A long drive shaft inside a robot's forearm turns the tool flange. You are designing its middle length; a splined sleeve is welded on at each end.

Measured from the rear sleeve's shoulder, the front one's shoulder is 946 mm away. Each sleeve enters with a spigot 26.8 mm in diameter and 10 mm long. With its sleeves the shaft is 1,154 mm long, held only at its two splined ends. Another shaft with a 45 mm bore, narrowed to 40 over the first 17 mm from the rear shoulder, turns around this one at a different speed and must never be touched. At assembly it is slid over this one from the front, and the lip in its rear sleeve, 33.7 mm in bore, passes along the whole tube.

It runs at up to 2,100 rpm and transmits 36 N m at peak, reversing constantly. The space is dry and closed. 400 are needed each year.

Whirling decides this part, not torque. Over 1,154 mm a solid 20 mm bar would whirl at about 1,800 rpm, below the running speed. A tube carries its metal further out: 32 mm outside and 27 inside gives about 3,800 rpm by the simple beam formula, a little less with the sleeves counted. That is well above 2,100.

Torsion is mild. 36 N m puts about 11 MPa in the wall, so weldable S355 is enough.

The 27 mm bore slips over the sleeves' spigots with 0.2 mm of play, which centres them for welding. The 2.5 mm wall gives the weld an edge to hold. Outside, 6.5 mm remains all round to the neighbouring shaft, and 4 mm where that narrows. At assembly its 33.7 mm lip passes with only 0.85 mm all round. A weld bead can stand prouder than that, so both welds are dressed flush with the tube.

Drawn tube already has these diameters, so the shop only saws it to 946 mm, and after welding dresses the two beads and oils it.

The part in OpenSCAD (millimetres):

```openscad
// Twist tube, along z: the rear sleeve's shoulder lies at z = 216, the front one's at z = 1162.

$fn = 96;

FOREARM_LENGTH = 1405;  // along axis 4 to the wrist centre
SPLINE_LAP = 2;
INNER_BEARING_W = 7;
INNER_SEAL_W = 7;

GEAR_X = 94;
SEAL_GAP = 2;
INNER_SEAL_X = GEAR_X + INNER_BEARING_W + SEAL_GAP;
TWIST_SHOULDER = INNER_SEAL_X + INNER_SEAL_W + SEAL_GAP + SPLINE_LAP;
TUBE_WALL = 2.5;
STUB_SHOULDER = 141;  // from the wrist centre

// The tube's diameter and its two ends, which butt on the sleeves.
d = 32;
collar = 104;
x0 = TWIST_SHOULDER - SPLINE_LAP + collar;
x1 = FOREARM_LENGTH - STUB_SHOULDER + SPLINE_LAP - collar;

translate([0, 0, x0])
    linear_extrude(x1 - x0)
        difference() {
            circle(d / 2);
            circle(d / 2 - TUBE_WALL);
        }
```
